- Body and fin of a 20 g radio-controlled toy biplane. Datum: nose x = 0, belly z = 0, centre plane y = 0; mm.
- Houses, from the front: a steel disc, 10 diameter and up to 5.5 thick; a cell 22 high, 14 long, 4 thick; an upright circuit board 19 long, 35 high, with a tab that reaches 3.5 further aft from z 18.1 to 28.7. Their leads run between the bays and up to x 93.8.
- Foam covers close both sides flush: 1 thick on the body, 0.5 on the fin.
- A curved saddle grips the cabin top, 8 wide. Its underside is at about z 50 at x 52.4 and z 48 at x 77.6, with bosses there, 3.6 diameter and 2.4 deep. Its two arms, 2.8 wide, leave sideways at x 93.8, with their underside at about z 41; the motor leads pass below them.
- Upper wing: 1 mm sheet on the saddle, with the lower wing's camber and dihedral, top of its leading edge at x 44.5, z 49.5.
- Lower wing: 1 mm cambered sheet in two panels, 8° dihedral, leading edge at x 55.3, z 12.5.
- Tailplane: 0.8 mm sheet, x 169.5 to 208.5, underside of its leading edge at z 8.4.
- Hits walls nose first with 0.27 J.
- A gram at the tail costs nearly two in the nose.
- 100,000 a year.

The tail must be light and the nose must take blows, so this is an open frame of foamed polypropylene, which springs back. Beads are fused by steam in a tool that parts in the centre plane. Unlike punched sheet, this gives a 4 mm fin on an 8 mm body, with rounded edges.

Bars about 3 mm wide hold two 1.5 mm beads side by side. Windows between them form the bays for disc, cell and board and lighten boom and fin. Rebates in both sides take the covers flush and leave a glue ledge about 1.9 mm wide on the body. All windows have 1° of draft.

The lower wing's slot follows the dihedral in roof and floor, so both panels bed fully. Its floor thus falls by up to 0.6 mm toward the centre plane, and a straight pull could tear the bars: in each half of the tool, the 1.1 mm blade that forms the slot must slide out along the panel's span before the tool parts. The tailplane's seat is open below, so the tailplane is laid in without threading it through the boom. The cabin top is cut to the saddle's curve and notched for its bosses. Grooves open to the right let the leads be laid in, not threaded.

The model, in build123d:

```python
"""Fuselage."""

from functools import cache
from math import asin, atan2, cos, degrees, radians, sin, sqrt, tan
from build123d import *

SHEET = 1
SWEEP, DIHEDRAL = 10.3, 8
ENTRY = 20  # slope of the section at the leading edge
NOSE_FLAT, CAMBER_R, CAMBER_BEND, REAR_FLAT = 1.5, 45, 37, 26  # a flat, one bend, and the flat that ends at the trailing edge
UPPER_ROOT, LOWER_ROOT = (44.5, 0, 49.5), (55.3, 0, 12.5)  # top of the leading edge in the centre plane
LOWER_NOTCH = 3.5  # the lower leading edges straddle the fuselage by this much, which stops the panels
TAIL_FRONT, TAIL_REAR, TAIL_Z = 169.5, 208.5, 8.4  # at the root; underside of the leading edge
TAIL_SHEET = 0.8  # thinner than the wings, as each gram here costs two more in the nose
TAIL_ENTRY, TAIL_FLAT, TAIL_R = 4.5, 9, 165  # slope and length of the flat at the root's leading edge, and the underside's radius behind it
TAIL_NOTCH = 8  # it straddles the boom, which centres the tailplane
WIDTH, EDGE_R, FOAM_DRAFT = 8, 1.2, 1
NOSE_R, NOSE_Z, CHIN_R = 8, 14.5, 30
SCREEN_SLOPE = 34.5
CABIN_END, CABIN_END_Z, CABIN_FOOT, CABIN_FOOT_R = 99, 41, 116, 10  # the back of the cabin
BOOM_HEIGHT, BOOM_END, BOOM_END_R = 15, 214, 2
SKID_Z = 6  # the boom is open under the tailplane, which is laid into its seat from below
FIN_WIDTH, FIN_TOP = 4, 53.5
FIN_FOOT, FIN_HEAD, FIN_HEEL, FIN_END = 161, 185.5, 213.5, 215  # leading edge below and above, trailing edge below and above
FIN_R, FIN_END_R, FIN_EDGE_R = 8, 1.5, 0.8
GLUE, NOTCH_ROOM = 0.05, 0.3  # glue line, and room round what lies in the foam
LIP = 1.3
FIN_LIP = 0.9
FIN_COVER = 0.5
RIM, BAY_R = 3.2, 1.5  # width of the frame's bars, and the corners between them
COVER_TOP = [(69, 46), (92, 37.8)]  # under the saddle
COVER_END = 176
WEIGHT_AT = (8.6, 14.6)
WEIGHT_D = 10
CELL_BAY = (17.6, 4.3, 0.5)  # front, bottom, room round the cell
RIB, CABIN_RIB = 3, 68  # between the bays, and where the cabin's rib stands
GROOVE, CABIN_GROOVE_Z, ARM_ROOM = 4, 23.5, 1.5  # the leads are laid in from the right, through open grooves and under the saddle's arms
WALL = 0.7
DECK_FRONT = 49
PEG_X = (52.4, 77.6)
BOSS_D, BOSS_DEPTH = 3.6, 2.4  # the saddle's bosses, for which the cabin top is notched
ARM_X, ARM_WIDTH, ARM_DEPTH = 93.8, 2.8, 2.7
CELL_L = 22
CELL_W = 14
BOARD_W = 19
BOARD_T = 0.6
BOARD_Z = 3.9
PAD_T = 2
CELL_SOCKET_AT = (6.5, 9.2)
SPANWISE = Vector(tan(radians(SWEEP)), 1, tan(radians(DIHEDRAL))).normalized()
CHORDWISE = (Vector(1, 0, 0) - SPANWISE * SPANWISE.X).normalized()
SECTION = Plane(origin=(0, 0, 0), x_dir=CHORDWISE, z_dir=-SPANWISE)
EXIT = CAMBER_BEND - ENTRY
REAR_NORMAL = SECTION.y_dir * cos(radians(EXIT)) + CHORDWISE * sin(radians(EXIT))
HOLDER_TILT = degrees(atan2(-REAR_NORMAL.Y, REAR_NORMAL.Z))
REAR_SLOPE = degrees(asin(REAR_NORMAL.X))
SKY = 60  # above the cabin top
BLUNT = WIDTH / 2 * tan(radians(SWEEP))  # the upper leading edge runs straight across the fuselage


def heading(slope):
    return Vector(cos(radians(slope)), sin(radians(slope)))


def camber_points(depth=0.0):
    """The section, depth below the upper face: leading edge, start, middle and end of the bend, trailing edge."""
    nose = heading(ENTRY - 90) * depth
    centre = heading(ENTRY) * NOSE_FLAT + heading(ENTRY - 90) * CAMBER_R
    bend = [centre + heading(ENTRY + 90 - CAMBER_BEND * part) * (CAMBER_R - depth) for part in (0, 0.5, 1)]
    return [nose, *bend, bend[-1] + heading(-EXIT) * REAR_FLAT]


def wing_points(root, depth, y=0.0):
    """The same points as (x, z), where the plane at y cuts a right panel."""
    points = [SECTION.from_local_coords(p) for p in camber_points(depth)]
    points = [Vector(root) + p + SPANWISE * ((y - p.Y) / SPANWISE.Y) for p in points]
    return [Vector(p.X, p.Z) for p in points]


def camber_line(p):
    """Flat, arc and flat through the five points of a section."""
    with BuildLine(mode=Mode.PRIVATE) as line:
        Line(p[0], p[1])
        ThreePointArc(p[1], p[2], p[3])
        Line(p[3], p[4])
    return line.edges()


def band(top, bottom):
    """The face between two sections."""
    return Face(Wire([*camber_line(top), *camber_line(bottom), Edge.make_line(top[0], bottom[0]), Edge.make_line(top[-1], bottom[-1])]))


def wing_z(x, depth, root=UPPER_ROOT):
    """Height of a wing in the centre plane, depth below its upper face."""
    plumb = Edge.make_line((x, -SKY), (x, SKY))
    return Wire(camber_line(wing_points(root, depth))).closest_points(plumb)[0].Y


TAIL_CENTRE = heading(TAIL_ENTRY) * TAIL_FLAT + heading(TAIL_ENTRY - 90) * TAIL_R  # of its bend, from the leading edge
TAIL_SEAT = (TAIL_FRONT + TAIL_NOTCH - GLUE, TAIL_REAR + NOTCH_ROOM)


def tail_point(x, height):
    """(x, z) on the tailplane's bend, height above its underside."""
    return Vector(x, TAIL_CENTRE.Y + sqrt((TAIL_R + height) ** 2 - (x - TAIL_CENTRE.X) ** 2))


SEAT = SHEET + WALL + GLUE  # depth of the cabin top below the wing's upper face
LEDGE = WIDTH / 2 - SHEET - GLUE  # the floor of the side covers' rebates, from the centre plane
FIN_LEDGE = FIN_WIDTH / 2 - FIN_COVER - GLUE
CELL_BAY_REAR = CELL_BAY[0] + CELL_W + 2 * CELL_BAY[2]
BOARD_BAY = (CELL_BAY_REAR + RIB, CELL_BAY_REAR + RIB + BOARD_W + 2 * NOTCH_ROOM)
BOARD_PLANE = Plane(origin=(sum(BOARD_BAY) / 2, SHEET - WIDTH / 2 + PAD_T, BOARD_Z), x_dir=(-1, 0, 0), z_dir=(0, 1, 0))
SLOT_FRONT = LOWER_ROOT[0] + LOWER_NOTCH - GLUE


def on_board(spot, height=0.0):
    """A point above the board's upper face, in the aircraft."""
    return BOARD_PLANE.from_local_coords((*spot, BOARD_T + height))


def rear_z(x, y=0.0):
    """Height of the upper wing's underside on the flat before its trailing edge."""
    edge = wing_points(UPPER_ROOT, SHEET)[-1]
    return edge.Y + (edge.X - x) * tan(radians(REAR_SLOPE)) + y * tan(radians(HOLDER_TILT))


ARM_STEP = rear_z(ARM_X + ARM_WIDTH / 2) - ARM_DEPTH - ARM_ROOM  # the frame's top under the saddle's arms


@cache
def side_outline():
    """Nose, cabin and boom in (x, z); the cabin runs on above the wing."""
    nose = Vector(NOSE_R, NOSE_Z)
    chin = Vector(NOSE_R + sqrt((CHIN_R - NOSE_R) ** 2 - (CHIN_R - NOSE_Z) ** 2), CHIN_R)
    lip = nose + (nose - chin).normalized() * NOSE_R
    brow = nose + heading(SCREEN_SLOPE + 90) * NOSE_R
    peak = brow + Vector(1, tan(radians(SCREEN_SLOPE))) * (PEG_X[0] - brow.X)
    with BuildSketch(mode=Mode.PRIVATE) as side:
        with BuildLine():
            RadiusArc((chin.X, 0), lip, CHIN_R)
            RadiusArc(lip, brow, NOSE_R)
            Polyline(brow, peak, (CABIN_END - (peak.Y - CABIN_END_Z) * (CABIN_FOOT - CABIN_END) / (CABIN_END_Z - BOOM_HEIGHT), peak.Y),
                     (CABIN_FOOT, BOOM_HEIGHT), (BOOM_END, BOOM_HEIGHT), (BOOM_END, SKID_Z), (TAIL_REAR, SKID_Z), (TAIL_SEAT[0] + RIM, 0), (chin.X, 0))
        make_face()
        fillet(side.vertices().group_by(Axis.X)[-1], BOOM_END_R)
        fillet(side.vertices().sort_by_distance((CABIN_FOOT, BOOM_HEIGHT))[0], CABIN_FOOT_R)
    return side.sketch


@cache
def flank(inset):
    """The side, inset from its outline; LIP gives the rebate of the cover."""
    more = inset - LIP
    (x0, z0), (x1, z1) = [(x, z - more) for x, z in COVER_TOP]
    with BuildSketch(mode=Mode.PRIVATE) as side:
        add(side_outline())
        offset(amount=-inset, kind=Kind.INTERSECTION)
        Polygon((0, 0), (COVER_END - more, 0), (COVER_END - more, z1), (x1, z1), (x0, z0), (0, z0), align=None, mode=Mode.INTERSECT)
    return side.sketch


def corners_of(sketch):
    """The vertices at which a sketch's outline breaks by more than 15 degrees."""
    pairs = [pair for wire in sketch.wires() for edges in [wire.order_edges()] for pair in zip(edges, edges[1:] + edges[:1])]
    return [sketch.vertices().sort_by_distance(a @ 1)[0] for a, b in pairs if (a % 1).dot(b % 0) < cos(radians(15))]


@cache
def fin_outline(inset=0.0):
    """The fin in (x, z); it starts inside the boom, and what is inset from it starts above."""
    foot = BOOM_HEIGHT - RIM
    lean = (FIN_HEAD - FIN_FOOT) / (FIN_TOP - BOOM_HEIGHT)
    with BuildSketch(mode=Mode.PRIVATE) as blade:
        Polygon((FIN_FOOT - RIM * lean, foot), (FIN_HEEL, foot), (FIN_END, FIN_TOP), (FIN_HEAD, FIN_TOP), align=None)
        fillet(blade.vertices().sort_by_distance((FIN_HEAD, FIN_TOP))[0], FIN_R)
        if inset:
            offset(amount=-inset, kind=Kind.INTERSECTION)
            split(bisect_by=Plane.XZ.offset(-BOOM_HEIGHT - inset / 2), keep=Keep.BOTTOM)
            fillet(corners_of(blade.sketch_local), FIN_END_R / 2)
        else:
            fillet(blade.vertices().sort_by_distance((FIN_END, FIN_TOP))[0], FIN_END_R)
    return blade.sketch


@cache
def bays():
    """The windows through the frame, in (x, z): nose weight, cell, board and cabin, boom, belly and fin."""
    front, low, room = CELL_BAY
    top, bottom = wing_points(LOWER_ROOT, -RIB - GLUE), wing_points(LOWER_ROOT, SHEET + RIB + GLUE)
    for points in (top, bottom):
        points[0], points[-1] = points[0] - heading(ENTRY) * RIB, points[-1] + heading(-EXIT) * RIB
    with BuildSketch(mode=Mode.PRIVATE) as windows:
        add(flank(RIM))
        Rectangle(BOARD_BAY[0], SKY, align=(Align.MIN, Align.MIN), mode=Mode.SUBTRACT)
        with BuildSketch(mode=Mode.SUBTRACT):  # the bars above and below the lower wing
            add(band(top, bottom))
            with Locations((CABIN_RIB, wing_z(CABIN_RIB, 0, LOWER_ROOT))):
                Rectangle(RIB, SKY, align=(Align.CENTER, Align.MIN))
            Rectangle(BOARD_BAY[1], SKY, align=(Align.MIN, Align.MIN), mode=Mode.SUBTRACT)
            with Locations((BOARD_BAY[1], 0)):
                Rectangle(RIB, LOWER_ROOT[2], align=(Align.MIN, Align.MIN))
            with Locations((CABIN_FOOT, 0)):  # and the root of the boom
                Rectangle(RIB + 1, SKY, align=(Align.MAX, Align.MIN))
        fillet(corners_of(windows.sketch_local), BAY_R / 2)
        with Locations((front, low)):
            RectangleRounded(CELL_W + 2 * room, CELL_L + 2 * room, BAY_R, align=(Align.MIN, Align.MIN))
        with Locations(WEIGHT_AT):
            Circle(WEIGHT_D / 2 + 2 * GLUE)
        add(fin_outline(RIM))
    return windows.sketch


@cache
def wing_slot():
    """The slot of the lower wing: roof and floor both follow the panels' dihedral."""
    with BuildPart(mode=Mode.PRIVATE) as slot:
        top, bottom = camber_points(-GLUE), camber_points(SHEET + GLUE)
        top[-1], bottom[-1] = (p[-1] + heading(-EXIT) * NOTCH_ROOM for p in (top, bottom))
        extrude(Pos(Vector(LOWER_ROOT) - SPANWISE * 20) * (SECTION * band(top, bottom)), amount=40, dir=SPANWISE)
        with Locations((SLOT_FRONT, 0, 0)):
            Box(CABIN_FOOT, WIDTH, SKY, align=(Align.MIN, Align.MIN, Align.MIN), mode=Mode.INTERSECT)
        mirror(about=Plane.XZ)
    return slot.part


@cache
def make_fuselage():
    mouth = WIDTH / 2 + 0.5
    fall = mouth * tan(radians(FOAM_DRAFT))
    with BuildPart() as fuselage:
        with BuildSketch(Plane.XZ):
            add(side_outline())
        extrude(amount=WIDTH / 2, both=True, taper=FOAM_DRAFT)
        sides = fuselage.edges().group_by(Axis.Y)
        fillet(sides[0] + sides[-1], EDGE_R)
        with BuildPart() as fin:
            with BuildSketch(Plane.XZ):
                add(fin_outline())
            extrude(amount=FIN_WIDTH / 2, both=True, taper=FOAM_DRAFT)
            sides = fin.edges().group_by(Axis.Y)
            fillet(sides[0] + sides[-1], FIN_EDGE_R)

        # through both sides: the seat of wing and saddle, notches for the saddle's bosses, a step under its arms, and the tailplane's open seat
        under, seat = SHEET + GLUE + fall, wing_points(UPPER_ROOT, SEAT + fall)
        step, front = DECK_FRONT - 2 * NOTCH_ROOM, UPPER_ROOT[0] + BLUNT - GLUE - fall
        heel = front + SHEET * sin(radians(ENTRY))
        with BuildSketch(Plane.XZ.offset(mouth)) as cuts:
            with BuildLine():
                Polyline((step, wing_z(step, SEAT + fall)), (step, wing_z(step, under)), (heel, wing_z(heel, under)), (front, wing_z(heel, under) + SHEET), (front, SKY), (CABIN_END + 4, SKY),
                         seat[4] + heading(-REAR_SLOPE) * 3, seat[3])
                ThreePointArc(seat[3], seat[2], (step, wing_z(step, SEAT + fall)))
            make_face()
            with Locations(*[(x, wing_z(x, SEAT) - BOSS_DEPTH - NOTCH_ROOM) for x in PEG_X]):
                Rectangle(BOSS_D + 2 * NOTCH_ROOM, 2 * BOSS_DEPTH, align=(Align.CENTER, Align.MIN))
            with Locations((ARM_X - ARM_WIDTH / 2 - NOTCH_ROOM, ARM_STEP)):
                Rectangle(CABIN_FOOT - ARM_X, 2 * WIDTH, align=(Align.MIN, Align.MIN))
            ends = TAIL_SEAT[0] - fall, sum(TAIL_SEAT) / 2, TAIL_SEAT[1] + fall
            roof = [Vector(TAIL_FRONT, TAIL_Z) + tail_point(x - TAIL_FRONT, TAIL_SHEET + GLUE + fall) for x in ends]
            with BuildLine():
                ThreePointArc(*roof)
                Polyline(roof[0], (ends[0], -1), (ends[2], -1), roof[2])
            make_face()
        left_half = extrude(cuts.sketch, amount=mouth, dir=(0, 1, 0), taper=FOAM_DRAFT, mode=Mode.SUBTRACT)
        mirror(left_half, about=Plane.XZ, mode=Mode.SUBTRACT)

        for outline, ledge in ((flank(LIP), LEDGE), (fin_outline(FIN_LIP), FIN_LEDGE)):  # rebates
            with BuildSketch(Plane.XZ.offset(ledge)):
                add(outline)
            mirror(extrude(amount=WIDTH / 2, mode=Mode.SUBTRACT), about=Plane.XZ, mode=Mode.SUBTRACT)
        with BuildSketch(Plane.XZ.offset(LEDGE)):
            add(bays())
        mirror(extrude(amount=LEDGE, dir=(0, 1, 0), taper=FOAM_DRAFT, mode=Mode.SUBTRACT), about=Plane.XZ, mode=Mode.SUBTRACT)
        with BuildSketch(Plane.XZ):  # grooves in the right half, for the leads of cell and motors
            with Locations((CELL_BAY_REAR + RIB / 2, on_board(CELL_SOCKET_AT).Z), (CABIN_RIB, CABIN_GROOVE_Z)):
                Rectangle(RIB + 1, GROOVE)
            with Locations((ARM_X, ARM_STEP + 1)):
                Rectangle(ARM_WIDTH, 2 * GROOVE, align=(Align.CENTER, Align.MAX))
        extrude(amount=mouth, dir=(0, 1, 0), taper=-FOAM_DRAFT, mode=Mode.SUBTRACT)
        add(wing_slot(), mode=Mode.SUBTRACT)
    return fuselage.part


result = make_fuselage()
```
